- Cushions the end of travel of a robot's arms; five per robot, 5,000 a year, all alike.
- Each sits on a flat iron face with an M8 thread at least 18 mm deep. The narrowest face is 45 mm wide, including edges rounded by 3 mm.
- The moving iron lug arrives about square to the face and should touch 34 mm above it, just past the end of the working range.
- Normal contact is slow, after the control has braked the arm. Worst case: 6,000 N m of peak drive torque plus 2,800 N m from the load, at a lever of 136 mm: 65 kN.
- Oil drips, dust, hosing. Must be replaceable with one hand tool.

With a 34 mm gap to fill and a 45 mm face, I take a plain rubber buffer, 44 mm across and 34 mm high, moulded in oil-resistant NBR. It narrows to 40 mm at the free end, which releases it from the mould and softens the first touch.

An M8 cap screw holds it through a 7 mm floor. Rubber keeps no preload, so the screw gets a medium thread lock, which a hex key still undoes. The screw's head sits in a well about 18 mm wide, with its top 15 mm above the iron. The lug can therefore press the rubber down by 19 mm before metal meets metal, and the loose well leaves the rubber room to bulge inward.

The buffer can't carry the worst case by itself: 65 kN on about 970 mm² at the free end is 67 MPa, which flattens it onto the screw head. The screw can't carry it either: an M8 of class 8.8 yields at 640 MPa on 36.6 mm², or 23 kN. After such a crash the buffer and its screw must be replaced, and the thread in the iron checked. The buffer softens the blow and is no structural stop. The robot therefore still needs a solid iron stop at each of these ends of travel, made for 65 kN at the same lever, which the lug meets before it has pressed the rubber down by 19 mm. How much energy it takes is still to be tested.

The model, in build123d:

```python
"""Damper."""

import math
from build123d import *

DAMPER = (44, 34)
DAMPER_SCREW = 8


def belt(circles):
    """The outline that runs anticlockwise round circles (u, v, r), like a belt; a negative r is a hollow."""
    normals = [math.atan2(b[1] - a[1], b[0] - a[0]) - math.acos((a[2] - b[2]) / math.dist(a[:2], b[:2])) for a, b in zip(circles, circles[1:] + circles[:1])]
    rim = lambda circle, angle: Vector(circle[0] + circle[2] * math.cos(angle), circle[1] + circle[2] * math.sin(angle))
    edges = []
    for k, circle in enumerate(circles):
        before, after = normals[k - 1], normals[k]
        if circle[2]:
            turn = (after - before) % math.tau - math.tau * (circle[2] < 0)
            edges.append(Edge.make_three_point_arc(rim(circle, before), rim(circle, before + turn / 2), rim(circle, after)))
        edges.append(Edge.make_line(rim(circle, after), rim(circles[(k + 1) % len(circles)], after)))
    return Face(Wire(edges))


def outline(points):
    """The outline through corners (u, v) or (u, v, radius)."""
    points = [p for k, p in enumerate(points) if p[:2] != points[k - 1][:2]]
    if sum(a[0] * b[1] - b[0] * a[1] for a, b in zip(points, points[1:] + points[:1])) < 0:
        points = points[::-1]
    circles = []
    for before, corner, after in zip(points[-1:] + points, points, points[1:] + points[:1]):
        centre, radius = Vector(corner[:2]), corner[2] if len(corner) > 2 else 0
        if radius:
            a, b = (Vector(before[:2]) - centre).normalized(), (Vector(after[:2]) - centre).normalized()
            centre += (a + b).normalized() * (radius / math.sin(math.radians(a.get_angle(b)) / 2))
            radius = math.copysign(radius, b.cross(a).Z)
        circles.append((centre.X, centre.Y, radius))
    return belt(circles)


def turned(profile, plane=Plane.XY):
    """A profile of corners (r, z) revolved about the plane's axis."""
    with BuildPart() as body:
        revolve(Plane(plane.origin, plane.x_dir, -plane.y_dir) * outline(profile), Axis(plane.origin, plane.z_dir))
    return body.part


DAMPER_FLOOR = 7

(diameter, height), hole = DAMPER, DAMPER_SCREW / 2 + 0.1
with BuildPart() as damper:
    add(turned([(hole, 0), (diameter / 2, 0), (diameter / 2 - 2, height, 4), (9.5, height, 1), (9, DAMPER_FLOOR), (hole, DAMPER_FLOOR)]))

result = damper.part
```
